Users lift a hot tube block off a laboratory shaker by hand, so its metal core needs a cover. Sizes are in millimetres from the centre of the core's underside, z up.

- Core: 99 x 65, top at z = 26; 95 °C in use, up to 150 °C if the control fails.
- Cover its top, and its sides down to just above a skirt at z = 11.5. Drips must fall outside the skirt's 105 x 71 mouth.
- Admit 24 tubes, 7.9 wide, 6 x 4 at 17 pitch. Their tops at z = 32 must stay easy to grip.
- Admit a 3 mm thermometer at (−47, 17) and (47, −17).
- Fasten at the core's 8 mm sockets, 6.5 deep, at (±17, ±17), where M3 screws rise to z = 25.
- Carry a lid, 104 x 70.4 inside, rim at z = 20. At x = ±25 its ribs reach in to y = ±34.7, its beads at z = 22 to ±34.4.
- Bear 200 N pressed down and 68 N of pull.
- Withstand water and 70% ethanol.
- 3,000 a year, with little money for tooling.

Glass-filled PBT keeps its shape at 150 °C, where ABS would soften, and it stands ethanol. Injection moulding forms the 24 holes, bosses and shoulder in one shot. With 1° of draft on its walls the part leaves a simple mould; only the lid's slots need slides, two straight ones.

The 2 mm roof lies on the core, so a press of 200 N passes straight into metal. Its top at z = 28 leaves 4 mm of tube to grip. The 1.8 mm side walls stand clear of the core, by about 2 mm in the lower part, and this air slows the heat.

It does not make a hot block safe for bare hands. Above the shoulder, where fingers grip the long sides, the gap is only about 0.5 mm. With roughly 0.015 m²K/W for the gap, 0.007 for the wall and 0.1 for the outside, a long run at 95 °C in a room at 25 °C brings the grip to 25 + 70 x 0.1 / 0.122 = 82 °C. Plastic held for a minute burns skin from about 60 °C, so the grip is some 22 °C too hot. The instructions must call for heat-proof gloves whenever the block is above 60 °C. A cooler grip doesn't fit: to hold it to 60 °C the gap alone would need 70 x 0.1 / 35 − 0.107 = 0.093 m²K/W, about 3 mm of air, and core and lid lie only 2.7 mm apart on the long sides. So the grip stays hot, and the jacket itself warns of it, also when the block stands on the bench. The sign for a hot surface, a triangle of 12 mm side, is laser-marked on the roof between the middle four holes. The PBT is a black grade that marks light. The mark needs no tooling, and ethanol doesn't wash it off.

The rim ends 0.7 mm above the skirt. At 106.4 x 72.8 mm it reaches at least 0.7 mm past the mouth on each side, to lead drips outside; this is to be tested while it shakes.

Four bosses, bored 4 mm for threaded inserts, share a straight pull: 68 / 4 = 17 N each. A step at z = 20 carries the lid, with 0.3 mm of play a side that the lid's ribs take up. The four slots for its beads are 0.8 mm deep and leave about 1 mm of wall.

The model, in FreeCAD:

```python
"""Block jacket."""

import math

import FreeCAD as App
import Part
from FreeCAD import Vector

pitch = 17
well_mouth_d = 8.4  # the core's chamfer ends flush with the jacket's hole
wells = [((i - 2.5) * pitch, (j - 1.5) * pitch) for j in range(4) for i in range(6)]
core_h = 26
block_h, jacket_t, shoulder_z, jacket_z = 28, 1.8, 20, 12.2
jacket_top, jacket_band = (103.4, 69.8, 5), (106.4, 72.8, 6.5)
probes = [(-47, pitch), (47, -pitch)]
dimples = [(-pitch, 0), (pitch, 0)]
slot_x, slot_z, slot_size = 25, 22, (7, 1.8)
magnets = [(x, y) for x in (-pitch, pitch) for y in (-pitch, pitch)]
jacket_seat_d = 8
jacket_boss_h = 6.5


def outline(size, z):
    """The wire of a rounded rectangle (length, width, radius) at height z."""
    length, width, radius = size
    x, y = length / 2 - radius, width / 2 - radius
    arcs = [
        Part.makeCircle(radius, Vector(cx, cy, z), Vector(0, 0, 1), 90 * i, 90 * i + 90)
        for i, (cx, cy) in enumerate([(x, y), (-x, y), (-x, -y), (x, -y)])
    ]
    edges = []
    for i, arc in enumerate(arcs):
        following = arcs[(i + 1) % 4]
        edges += [arc, Part.makeLine(arc.Vertexes[-1].Point, following.Vertexes[0].Point)]
    return Part.Wire(edges)


def pad(size, z0, z1, draft):
    """A rounded rectangle (length, width, radius), extruded from z0 to z1."""
    end = grown(size, -abs(z1 - z0) * math.tan(math.radians(draft)))
    return Part.makeLoft([outline(size, z0), outline(end, z1)], True, True)


def rounds(places, d, z0, z1, draft=0):
    """Circles, extruded from z0 to z1: bosses or holes."""
    h = abs(z1 - z0)
    axis = Vector(0, 0, 1 if z1 > z0 else -1)
    if draft == 0:
        return [Part.makeCylinder(d / 2, h, Vector(x, y, z0), axis) for x, y in places]
    end_r = d / 2 - h * math.tan(math.radians(draft))
    return [Part.makeCone(d / 2, end_r, h, Vector(x, y, z0), axis) for x, y in places]


def grown(size, by):
    return size[0] + 2 * by, size[1] + 2 * by, size[2] + by


def level(part, z):
    """The edges that lie at one height."""
    return [edge for edge in part.Edges if all(abs(v.Z - z) < 1e-4 for v in edge.Vertexes)]


jacket = pad(jacket_band, jacket_z, shoulder_z, 1)
jacket = jacket.makeFillet(0.5, level(jacket, shoulder_z))
jacket = jacket.fuse(pad(jacket_top, shoulder_z, block_h, 1)).removeSplitter()
jacket = jacket.makeFillet(0.8, level(jacket, block_h))
jacket = jacket.cut(pad(grown(jacket_band, -jacket_t), jacket_z, shoulder_z - jacket_t, 1))
jacket = jacket.cut(pad(grown(jacket_top, -jacket_t), shoulder_z - jacket_t, core_h, 1))
jacket = jacket.fuse(rounds(magnets, jacket_seat_d - 0.2, core_h, core_h - jacket_boss_h, 1))
jacket = jacket.removeSplitter()

holes = rounds(magnets, 4, core_h - jacket_boss_h, core_h)
holes += rounds(wells, well_mouth_d, core_h, block_h, -1)
holes += rounds(probes, 4, block_h, core_h, 1)
holes += rounds(dimples, 2.6, block_h, block_h - 0.4, 20)
for side in (-1, 1):  # slots for the lid's beads
    for x in (-slot_x, slot_x):
        corner = Vector(
            x - slot_size[0] / 2, side * jacket_top[1] / 2 - 0.8, slot_z - slot_size[1] / 2
        )
        holes.append(Part.makeBox(slot_size[0], 1.6, slot_size[1], corner))
jacket = jacket.cut(holes).removeSplitter()
# the sign for a hot surface is laser-marked on the roof, between the middle four holes

result = jacket
Part.show(result)
```
